We need the window pane for a single-pole breaker. Through it the electrician reads a moving red or green indicator. It must also stop probes and hot arc gas.

Datum: the window's lower edge, on the nose's front face, at the joint between the case halves. x is up, y forward, z across.

- Window: 3 mm high, from z -5.2 to 0, through a 1.3 mm wall. Cover the joint too, from x -7 to 5.
- Below x -2.8 the wall's back slopes rearward by 7 degrees.
- Ledges: front faces at y -2.4, from x -1.5 to 1.5, beyond z -5.6 on one side and z 2 on the other.
- Indicator: sweeps a 14 mm radius about x 1, y -16.5, between z -5.3 and 0.3.
- Room: x -9 to 6.2, where the handle's crank passes, z -7.4 to 7.4.

The pane is laid in along z before the second half closes the case. Indoors, around 30 °C; 500,000 a year.

The pane has to be clear, close the window and the joint beside it, and leave the indicator free. It is injection moulded in flame-retardant polycarbonate, which is transparent and tough.

A block of 2.8 x 5 mm fills the window with about 0.1 mm of play. Its face lies 0.3 mm below the nose, so things that slide across the nose don't scratch it.

Behind the block a 1 mm flange runs from x -8 to 5.5 and from z -6.7 to 4. It crosses the joint, so gas has to turn a corner to get out, and it bends by 7 degrees to follow the wall. Only 1.2 mm lies between the wall and the indicator's path; the flange leaves 0.15 mm to the indicator.

The flange's ends reach past the indicator on both sides and sit between wall and ledges. The closed case therefore traps the pane, with no clip or glue.

CAD program (OpenSCAD, mm):

```openscad
// Pane. Shuts the window against probes and arc gas.
// x up, y forward, z across. The origin lies at the joint, 12 mm above the window's lower edge and 60 mm behind the nose's front face.

$fn = 96;

PLAY = 0.1;
SIDE = 8.75;
WALL = 1.3;
FRONT = 60;
STEP = -15.8;
FOOT_R = WALL / 2;
FLOOR = SIDE - WALL;
WINDOW = [-12, -9];
WINDOW_W = 5.2;
PANE_Y = FRONT - WALL - 1.05;
PANE_T = 1;
PANE_Z = [FOOT_R + PLAY - FLOOR, 4];
PANE = [[-20, PANE_Y - 0.65], [STEP + 1, PANE_Y], [-6.5, PANE_Y]];  // the back of the pane's flange, which follows the front wall across the seam

union() {
    translate([0, 0, PANE_Z[0]])
        linear_extrude(PANE_Z[1] - PANE_Z[0])
            polygon(concat(PANE, [for (i = [len(PANE) - 1 : -1 : 0]) PANE[i] + [0, PANE_T]]));
    translate([WINDOW[0] + PLAY, PANE_Y, PLAY - WINDOW_W])
        cube([WINDOW[1] - WINDOW[0] - 2 * PLAY, FRONT - 0.3 - PANE_Y, WINDOW_W - 2 * PLAY]);
}
```
